- What it does: gives M2 screws a lasting thread inside a drone's thin carbon tail boom, at three stations, so that motor mount and tail can be taken off.
- Boom: 12 mm outside, 10 mm inside, with a 3.6 mm hole straight through both walls at each station. The part is glued in.
- Screws: one from each side, M2 × 6 countersunk. The face of the head lies 8.8 or 9 mm from the boom's axis.
- The fittings outside slide along or over the boom before the screws go in.
- Motor leads of 1.5 mm run through the boom above the part, and signal leads of up to 1.6 mm below it. They must not chafe.
- Load: up to 5 N of rotor thrust at a station, with vibration.
- Needed: 9,000 a year.

Two screws meet from opposite sides in a tube full of leads, so the threads belong inside a smooth bar. I turn it from C360 brass, which cuts cleanly and taps well at M2.

It is 3.5 mm across, an easy fit for glue in the 3.6 mm holes. That leaves 0.75 mm of wall round the thread, and 3.25 mm of free height above and below for the leads, which touch only a plain round surface.

The length is 11.6 mm, 0.2 mm short of the boom's full width at each end. The boom curves away, though, so the rim of each end face lies only 0.02 mm under its surface. The part is therefore glued in centred, and a rim that stands proud is filed flush, so the fittings slide past. Small chamfers of 0.3 mm help it through the holes.

A 1.6 mm hole runs right through and is tapped 4.5 mm deep from each end. The screws reach 2.8 to 3 mm into the thread, so neither bottoms nor meets the other, and both pull on metal instead of the thin carbon wall.

The model, in build123d:

```python
"""Boom spacer. It runs along z from one end at z = 0; the boom's axis crosses it at z = 5.8."""

from build123d import *

LEAD_IN = 0.3  # chamfer round each end
M2 = 2
M2_PITCH = 0.4
BOOM_SPACER_D, BOOM_SPACER_LENGTH, BOOM_SPACER_THREAD = 3.5, 11.6, 4.5
CUT = Mode.SUBTRACT


def round_bar(start, end, d):
    way = Vector(end) - Vector(start)
    return Solid.make_cylinder(d / 2, way.length, Plane(origin=start, z_dir=way))


with BuildPart() as spacer:
    with BuildSketch():
        Circle(BOOM_SPACER_D / 2)
    extrude(amount=BOOM_SPACER_LENGTH)
    chamfer(spacer.edges().filter_by(GeomType.CIRCLE), LEAD_IN)
    add(round_bar((0, 0, 0), (0, 0, BOOM_SPACER_LENGTH), M2 - M2_PITCH), mode=CUT)
    add([round_bar((0, 0, z), (0, 0, z + BOOM_SPACER_THREAD), M2) for z in (0, BOOM_SPACER_LENGTH - BOOM_SPACER_THREAD)], mode=CUT)

result = spacer.part
```
